An air-cooled engine sits under a closed cowling at the tail of our unmanned aircraft. We need a scoop on top that catches the airstream and turns it down into the cowling: 0.25 m³/s at 30 m/s of flight speed.

Datum: x aft from the firewall's rear face, z up from the propeller axis. The fuselage skin ends at x 0 with its crown at z 101. The cowling starts at x 11 and is about 330 mm wide. Its crown is at z 101 there, 94 at x 115, 83 at x 185 and 69 at x 225. Its air opening is 160 mm wide and 90 mm long, with 25 mm corners, centred at x 117. The propeller turns behind x 264; stay ahead of x 255.

The scoop lifts off with the cowling's upper half. It sees rain, engine warmth and up to 1.5 kPa of air pressure. 40 a year.

The scoop is a curved duct, open in front, closed behind and fitted to a doubly curved cowling. A formed sheet couldn't give the duct and its floor in one piece. At 40 a year I sinter it in PA12, with 2 mm walls, then fill and paint it.

The mouth is an oval, about 295 × 80 mm inside, or roughly 190 cm². The required flow enters at about 13 m/s and passes the cowling's opening of 139 cm² at 18 m/s, both below flight speed. Behind the opening the scoop tapers down and ends at x 233, ahead of the propeller. Its floor falls about 20 mm on the way, so without a drain the closed tail would hold about 0.1 litre of rain. Two 4 mm holes through the rear wall at floor level, 40 mm to each side of the middle, let it out. At 50 mm the roof would leave under 1 mm of wall over them.

A 2 mm foot follows the cowling's surface with 0.1 mm for glue. It is cut out over the air opening and gives a wide bonding face elsewhere. The roof is wide and thin at the mouth, so a 2 mm vane in the middle, 38 mm long, ties it down.

CAD program (CadQuery, mm):

```python
"""Air scoop. x runs aft from the aircraft's nose and z up from the floor: the firewall's rear face is at x 1635, the propeller axis at z 615."""

import math
import cadquery as cq

BOND = 0.1
BELLY = 2.6  # fullness of the lower corners
LEAN = math.tan(math.radians(1.5))  # slope of the outlines' sides, crown and keel
PRINT_WALL = 2
PROP_Z = 615
COWL = ((1620, 164, 468, 560, 630, 717, 3.2), (1750, 168, 480, 565, 625, 709, 3.4), (1820, 163, 494, 570, 622, 698, 3.6),
        (1860, 143, 514, 580, 620, 684, 3.2), (1883, 108, 538, 595, 620, 672, 2.6), (1897, 56, 563, 608, 620, 664, 2.2))
SCOOP = ((1620, 150, 719, 756, 760, 801, 2.4), (1700, 146, 694, 738, 742, 784, 2.4), (1790, 122, 655, 704, 708, 746, 2.3), (1880, 62, 630, 660, 664, 686, 2.1))
COWL_X, SCOOP_X, AIR_WAY = (1646, 1893), (1638, 1868), (1752, 90, 160)  # the air way's middle, length and width
SCOOP_DRAINS, SCOOP_DRAIN_D = ((-40, 684), (40, 684)), 4  # y, z in the rear wall; their lower edge is just under the floor
Y = cq.Vector(0, 1, 0)
Z = cq.Vector(0, 0, 1)


def between(rows, x):
    """The row at x, on curves through the rows that never overshoot them."""
    rates = [[(v - u) / (b[0] - a[0]) for u, v in zip(a, b)] for a, b in zip(rows, rows[1:])]
    slopes = [rates[0], *([2 * p * q / (p + q) if p * q > 0 else 0 for p, q in zip(a, b)] for a, b in zip(rates, rates[1:])), rates[-1]]
    k = min(max(sum(r[0] <= x for r in rows) - 1, 0), len(rows) - 2)
    h = rows[k + 1][0] - rows[k][0]
    t = (x - rows[k][0]) / h
    return [(1 + 2 * t) * (1 - t) ** 2 * a + t * (1 - t) ** 2 * h * p + t * t * (3 - 2 * t) * b + t * t * (t - 1) * h * q for a, b, p, q in zip(rows[k], rows[k + 1], slopes[k], slopes[k + 1])]


def quarter_point(row, turn, way):
    """On the shoulder (way 1) or the belly (-1), from the side (turn 0) to the middle (1)."""
    x, half, keel, low, high, crown, fullness = row
    base, rise, power = (high, crown - high, fullness) if way > 0 else (low, keel - low, min(fullness, BELLY))
    c, s = abs(math.cos(turn * math.pi / 2)), math.sin(turn * math.pi / 2)
    u, v = (w * (c**power + s**power) ** (-1 / power) for w in (c, s))
    y = (half - LEAN * max(rise, 0) * v) * u
    return cq.Vector(x, y, base + (rise - way * LEAN * y) * v)


def quarter(rows, x, wall, way, count=12):
    ahead, here, behind = (between(rows, x + step) for step in (-0.5, 0, 0.5))
    points, runs = [], []
    for k in range(count + 1):
        turn = k / count
        a, b = max(turn - 0.001, 0), min(turn + 0.001, 1)
        run = (quarter_point(here, b, way) - quarter_point(here, a, way)) / ((b - a) * count)
        inward = Y * -1 if k == 0 else Z * -way if k == count else cq.Vector(0, -run.z, run.y).normalized() * way
        slope = (quarter_point(behind, turn, way) - quarter_point(ahead, turn, way)).dot(inward)
        points.append(quarter_point(here, turn, way) + inward * (wall * math.hypot(1, slope)))
        runs.append(run)
    return cq.Edge.makeSpline(points, tangents=[runs[0], runs[-1]], parameters=list(range(count + 1)), scale=False)


def section(rows, x, wall=0):
    """The outline across x."""
    belly, shoulder = quarter(rows, x, wall, -1), quarter(rows, x, wall, 1)
    edges = [belly, cq.Edge.makeLine(belly.startPoint(), shoulder.startPoint()), shoulder]
    return cq.Wire.assembleEdges(edges + [edge.mirror("XZ") for edge in edges])


def body(rows, stations, wall=0):
    return cq.Workplane(obj=cq.Solid.makeLoft([section(rows, x, wall) for x in stations]))


def steps(start, end, count, crowd=1):
    """Stations from start to end; crowd over 1 draws them toward the start, under 1 toward the end."""
    return tuple(start + (end - start) * ((k / count) ** crowd if crowd >= 1 else 1 - (1 - k / count) ** (1 / crowd)) for k in range(count + 1))


def cowl_body(wall=0, ahead=0):
    return body(COWL, steps(COWL_X[0] - ahead, COWL_X[1], 14, 0.6), wall)


def air_way():
    middle, length, width = AIR_WAY
    return cq.Workplane("XY", origin=(middle, 0, PROP_Z + 50)).rect(length, width).extrude(52).edges("|Z").fillet(25)


front, back = SCOOP_X

vane = (
    cq.Workplane("XY", origin=(front + 12, -1, 690))
    .box(38, 2, 160, centered=False)
    .intersect(body(SCOOP, steps(front - 4, back, 8), PRINT_WALL / 2))
)

# the foot that is bonded to the cowling
foot = (
    cowl_body(-PRINT_WALL, 12)
    .intersect(body(SCOOP, steps(front + 1, back - 2, 8), PRINT_WALL / 2))
    .cut(air_way())
)

# rain drains aft through the rear wall
drains = (
    cq.Workplane("YZ", origin=(back - 4, 0, 0))
    .pushPoints(SCOOP_DRAINS)
    .circle(SCOOP_DRAIN_D / 2)
    .extrude(5)
)

result = (
    body(SCOOP, steps(front, back, 8))
    .cut(body(SCOOP, steps(front - 2, back - 3, 8), PRINT_WALL))
    .union(vane)
    .union(foot)
    .cut(cowl_body(-BOND, 12))
    .cut(drains)
)
```
